A levelling rod keeps a picking robot's gripper upright. Design the piece between its two threaded end fittings.

- The rod's eyes are 320 mm apart, centre to centre.
- Each fitting has a shoulder 50 mm from its eye's centre. From there a spigot 11.6 mm in diameter reaches 22 mm towards the middle.
- Each spigot has a 3 mm cross hole 12 mm from the shoulder, for a pin. Both pins lie parallel to the eyes' axes.
- The shoulders are 15.5 mm across, with spanner flats.
- Load: 550 N push and pull, reversing at every pick.
- The rod swings with the arm, so it should be light. It works in a dry hall.
- 60 a year.

Between the shoulders there are 320 - 100 = 220 mm to fill. A stock 6061 tube, 15.875 mm outside with a 2 mm wall, does it with two saw cuts. Its 11.875 mm bore leaves about 0.14 mm round each spigot, a fair gap for adhesive, and its outside nearly matches the 15.5 mm shoulders.

Strength is no issue. At the cross holes 550 N on 75 mm² is 7 MPa, and the rod would buckle only at about 14 kN. The spigots settle the size, not the load.

The glue carries the reversing force, on roughly 800 mm² at each end. The pins back it up. Their 3 mm holes are reamed in a jig, 12 mm from each end, so that each meets the hole in its spigot when the shoulder is seated.

The part in build123d (millimetres):

```python
"""Short rod tube."""

from build123d import *

UPPER = 320  # between the eyes' centres
ROD_D = 15.875
ROD_WALL = 2
ROD_TUBE_AT = 50
CROSS_PIN_D = 3
CROSS_PIN_AT = 12


def on(points, z=0, turn=Rot()):
    return Locations(*[Pos(x, y, z) * turn for x, y in points])


centres = UPPER

with BuildPart() as tube:
    with BuildSketch(Plane.YZ.offset(ROD_TUBE_AT)):
        Circle(ROD_D / 2)
        Circle(ROD_D / 2 - ROD_WALL, mode=Mode.SUBTRACT)
    extrude(amount=centres - 2 * ROD_TUBE_AT)
    with on([(ROD_TUBE_AT + CROSS_PIN_AT, 0), (centres - ROD_TUBE_AT - CROSS_PIN_AT, 0)]):
        Cylinder(CROSS_PIN_D / 2, ROD_D, mode=Mode.SUBTRACT)

result = tube.part
```
